Motor-driven plier jaws crimp bare terminals of 1.5, 2.5, 6 and 10 mm² with indenting punches. This die holds the terminal. In mm from the middle of its seat, x back, y up:

- Jaw: two ground cheeks with a 4 slot between them, 12 deep, closed at x 17.75. The seat has notches R5, 0.8 deep, at x −8.5 and 4.5.
- Screw: a 3.97 shank crosses at x 0, y −5. It must not bear the crimp.
- Punches: x −11, −5, 2, 11; widths 3.2, 3.8, 5.2, 6.8; noses end at y 5.58, 5.7, 5.93, 6.13. The metal left under them is 2, 2.4, 3.2 and 4 thick. Between them, room ends at y 8.6. The halves may be 0.2 out of line.
- Worst load: 16.5 kN at x 0, or 25.5 at x 11.
- Storage: slots 4.3 × 32.6, spaced 10.8.
- It must not fit reversed.
- 1,500 a year, among 21,000 similar dies.

21,000 similar dies a year pay for investment-cast blanks. The steel is 42CrMo4, hardened and ground, and the nests are wire-cut afterwards so that hardening can't distort them.

The shoulders take the load on the cheeks. Between the notches they have about 6 × 21.6 mm of contact, so 16.5 kN at the middle gives 16,500 / 130 = 127 N/mm² if it is shared evenly. With 25.5 kN in the 10 mm² nest, the rear end bears an estimated 450. The screw's slot in the 3.9 mm tongue is 4 mm long but 4.5 mm high, so the screw locates the die fore and aft and stays unloaded. Two 0.6 mm ribs lie in the notches.

The tongue sits 2.5 mm forward of centre. Reversed, it would reach 18.5 mm back, past the slot's end at 17.75, and the screw would not go in.

Each round-bottomed nest is 0.2 mm wider than its punch. A lead-in 0.6 mm deep at 30° catches a punch that is 0.2 mm out of line. The body is 10 mm wide, which leaves 0.8 mm between dies in storage.

CAD program (build123d, mm):

```python
"""Bare lower die."""

import math
from build123d import *

LOWER_SEAT = -10
UPPER_SEAT = 2
SEAT_NOTCHES, NOTCH_R, NOTCH_DEPTH = (-39.5, -26.5), 5, 0.8  # for the dies' ribs; shallow, to spare the jaws' tension faces
DIE_AT, DIE_L, DIE_W, DIE_FRONT = -31, 35, 10, -15
TONGUE_T = 3.9
TONGUE_H = 11.5
DIE_SCREW_DROP = 5
TONGUE_SLOT, TONGUE_RELIEF = (4.5, 4), (0.4, 1.8)  # the slot's height and width: the screw's shank locates the die fore and aft, and the die's shoulders bear the load; the relief's upper and lower edge, below the seat
NOTCH_PLAY, NEST_LEAD = 0.2, (0.6, 30)  # round a die's rib; depth and angle of the lead-in at a nest's mouth
DIE_SHUT, PUNCH_HOLLOW = UPPER_SEAT - LOWER_SEAT, 1 / 8  # between the seats; depth of a hollow punch, as a share of its width
DIE_H = 8.5
NEST_H = 5
NEST_FLARE = 10
NEST_R = 0.4
TONGUE_L = 32
TONGUE_SHIFT = 2.5
DIE_SETS = {  # name: shape of the crimp, and each nest's place, width and height
    "Insulated": ("oval", [(-10, 5, 2.4), (-2.5, 5.5, 3), (9.5, 7.5, 4.2)]),  # 0.5-1.5, 1.5-2.5, 4-6 mm2
    "Bare": ("indent", [(-11, 3.4, 2), (-5, 4, 2.4), (2, 5.4, 3.2), (11, 7, 4)]),  # 1.5, 2.5, 6, 10 mm2
    "Open barrel": ("curl", [(-9, 2.4, 1.4), (0, 3.2, 1.9), (10, 4.6, 2.8)]),  # 0.5-1, 1-2.5, 4-6 mm2
    "Tube lug": ("hexagon", [(-8, 4.4, 3.8), (0, 5.2, 4.5), (9, 6.4, 5.5)]),  # 4, 6, 10 mm2
    # A ferrule nest is a little wider than its DIN 46228 sleeve; strands and sleeve fill 94% of it or more.
    "Small ferrule": ("trapezoid", [(-12, 1.2, 0.7), (-8.5, 1.5, 0.85), (-4.5, 1.7, 1), (-0.5, 1.9, 1.1), (3.5, 2.2, 1.3), (8, 2.7, 1.6), (13.5, 3.4, 2)]),  # 0.25, 0.5, 0.75, 1, 1.5, 2.5, 4 mm2
    "Medium ferrule": ("trapezoid", [(-8.5, 4.1, 2.4), (0, 5.1, 3), (10, 6.4, 3.6)]),  # 6, 10, 16 mm2
    "Large ferrule": ("trapezoid", [(-3, 7.9, 4.4), (9, 9, 5.2)]),  # 25, 35 mm2
}
DIE_STEP_AT, DIE_STEP_W = 3, 12  # the insulated set is wider at its largest nest
INSULATION_NESTS, INSULATION_DROP, CURL_RISE = [(3.2, 3), (4.4, 4), (5.8, 5.2)], 0.5, 1.5  # width and height; the step between the anvils
CONDUCTOR_STAGE = (-2, 1.5)
CONTACT_FLOOR = 3
GUIDE_FLOOR = (-12, 14.5)
GUIDE_FLARE = 20


def tan(angle):
    return math.tan(math.radians(angle))


def outline(points):
    """A polygon of (x, y) or (x, y, corner radius)."""
    with BuildSketch() as shape:
        Polygon(*[p[:2] for p in points], align=None)
        for p in points:
            if len(p) > 2:
                fillet(shape.vertices().sort_by_distance((p[0], p[1], 0))[0], p[2])
    return shape.sketch


def symmetric(right):
    """An outline from the points of its right half, rising."""
    return outline(right + [(-p[0], *p[1:]) for p in right[::-1]])


def punch_level(kind, w, h):
    """Above the lower seat: where a nest's walls begin to flare and its punch ends, but for an indenting punch's round nose, which reaches w / 4 lower. Hexagon dies meet half way."""
    if kind == "hexagon":
        return DIE_SHUT / 2
    return NEST_H + {"trapezoid": h / 2, "oval": h / 2 - w * PUNCH_HOLLOW, "indent": h / 2 + w / 8, "curl": CURL_RISE}[kind]


def die_stages(name):
    """A set's nests as (place, level, width, height): for the conductor, and for the insulation where it has a stage of its own."""
    kind, nests = DIE_SETS[name]
    first = [(x, punch_level(kind, w, h), w, h) for x, w, h in nests]
    second = [(x, level + (w - wide) * PUNCH_HOLLOW + INSULATION_DROP, wide, high) for (x, level, w, _), (wide, high) in zip(first, INSULATION_NESTS)]
    return first, second if kind == "curl" else []


def die_guide(way, play, lift):
    """What lies between the hexagon set's horns, widening up (1) or down (-1) from where the halves meet."""
    (fore, back), rows = GUIDE_FLOOR, [(DIE_SHUT / 2 + way * rise, rise * tan(GUIDE_FLARE) - play) for rise in (lift, DIE_SHUT / 2)]
    (near, narrow), (far, wide) = rows
    return outline([(fore - narrow, near, NEST_R), (back + narrow, near, NEST_R), (back + wide, far), (fore - wide, far)][::way])


def nest_section(kind, w, h):
    """The lower die's part of a crimp, w wide and h high, whose punch ends on y = 0, but for an indenting punch's round nose, which reaches w / 4 lower."""
    deep = h - w * PUNCH_HOLLOW
    with BuildSketch() as shape:
        if kind == "oval":
            add(symmetric([(w / 2, -deep, h / 2), (w / 2, 0)]))
        elif kind == "hexagon":
            add(symmetric([(w / 4, -h / 2, NEST_R), (w / 2, 0)]))
        elif kind == "trapezoid":
            add(symmetric([(w / 2 - h * tan(NEST_FLARE), -h, NEST_R), (w / 2, 0)]))
        elif kind == "curl":  # two lobes roll the barrel's wings in
            lobe = 0.28 * w
            Rectangle(w, deep - lobe, align=(Align.CENTER, Align.MAX))
            with Locations((0, lobe - deep)), GridLocations(w - 2 * lobe, 0, 2, 1):
                Circle(lobe)
        else:  # h is what the indent leaves
            with Locations((0, -h - w / 4)):
                SlotOverall(2 * DIE_H, w, rotation=90, align=(Align.MIN, Align.CENTER))
        add(symmetric([(w / 2, 0), (w / 2 + DIE_H * tan(NEST_FLARE), DIE_H)]))
    return shape.sketch


def tongue_outline():
    fore, back = -TONGUE_L / 2 - TONGUE_SHIFT, TONGUE_L / 2 - TONGUE_SHIFT
    return outline([(fore, 0), (fore, -5, 2), (-8, -TONGUE_H, 3), (back, -TONGUE_H, 3), (back, 0)])


def tongue_slot():
    with BuildSketch() as slot:
        with Locations((0, -DIE_SCREW_DROP)):
            SlotOverall(*TONGUE_SLOT, rotation=90)
    return slot.sketch


def die_ribs():
    """They lie in the seat's notches, and bring the tongue's slot before its screw."""
    with BuildSketch() as ribs:
        with Locations(*[(x - DIE_AT, NOTCH_R - NOTCH_DEPTH) for x in SEAT_NOTCHES]):
            Circle(NOTCH_R - NOTCH_PLAY)
        Rectangle(DIE_L, NOTCH_R, align=(Align.CENTER, Align.MAX), mode=Mode.INTERSECT)
    return ribs.sketch


def die_blank(name, height):
    """Tongue and body of a die; the seat is y = 0 and the working side +y."""
    with BuildPart() as blank:
        extrude(tongue_outline(), TONGUE_T / 2, both=True)
        extrude(tongue_slot(), TONGUE_T, both=True, mode=Mode.SUBTRACT)
        with BuildSketch(Plane.YZ):  # grinding reliefs under the shoulders
            with Locations((-sum(TONGUE_RELIEF) / 2, 0)), GridLocations(0, TONGUE_T + 0.6, 1, 2):
                Circle((TONGUE_RELIEF[1] - TONGUE_RELIEF[0]) / 2)
        extrude(amount=DIE_L, both=True, mode=Mode.SUBTRACT)
        with Locations((DIE_L / 2, 0)):
            Box(DIE_L / 2 - DIE_FRONT, height, DIE_W, align=(Align.MAX, Align.MIN, Align.CENTER))
            if name == "Insulated":
                Box(DIE_L / 2 - DIE_STEP_AT, height, DIE_STEP_W, align=(Align.MAX, Align.MIN, Align.CENTER))
        extrude(die_ribs(), DIE_W / 2, both=True)
        if name == "Insulated":
            extrude(die_ribs().split(Plane.YZ.offset(DIE_STEP_AT)), DIE_STEP_W / 2, both=True)
        if name == "Open barrel":
            with BuildSketch(Plane.YZ):
                with Locations((CONTACT_FLOOR, CONDUCTOR_STAGE[0])):
                    RectangleRounded(height, DIE_W, 1, align=(Align.MIN, Align.MAX))
            extrude(amount=DIE_L, both=True, mode=Mode.SUBTRACT)
    return blank.part


def nest_row(kind, nests):
    """What is cut out of a lower die."""
    with BuildSketch() as row:
        for x, level, w, h in nests:
            with Locations((x, level)):
                add(nest_section(kind, w, h))
            if kind != "hexagon":
                depth = min(NEST_LEAD[0], DIE_H - level)
                half = w / 2 + (DIE_H - depth - level) * tan(NEST_FLARE)
                with Locations((x, DIE_H)):
                    add(symmetric([(half, -depth), (half + 2 * depth * tan(NEST_LEAD[1]), depth)]))
        if kind == "hexagon":
            add(die_guide(1, 0, 0))
    return row.sketch


name = "Bare"

kind, (conductor, insulation) = DIE_SETS[name][0], die_stages(name)
with BuildPart() as die:
    add(die_blank(name, DIE_H))
    extrude(nest_row(kind, conductor), DIE_STEP_W, both=True, mode=Mode.SUBTRACT)
    if insulation:
        extrude(Plane.XY.offset(CONDUCTOR_STAGE[1]) * nest_row(kind, insulation), DIE_W, dir=(0, 0, 1), mode=Mode.SUBTRACT)

result = die.part
```
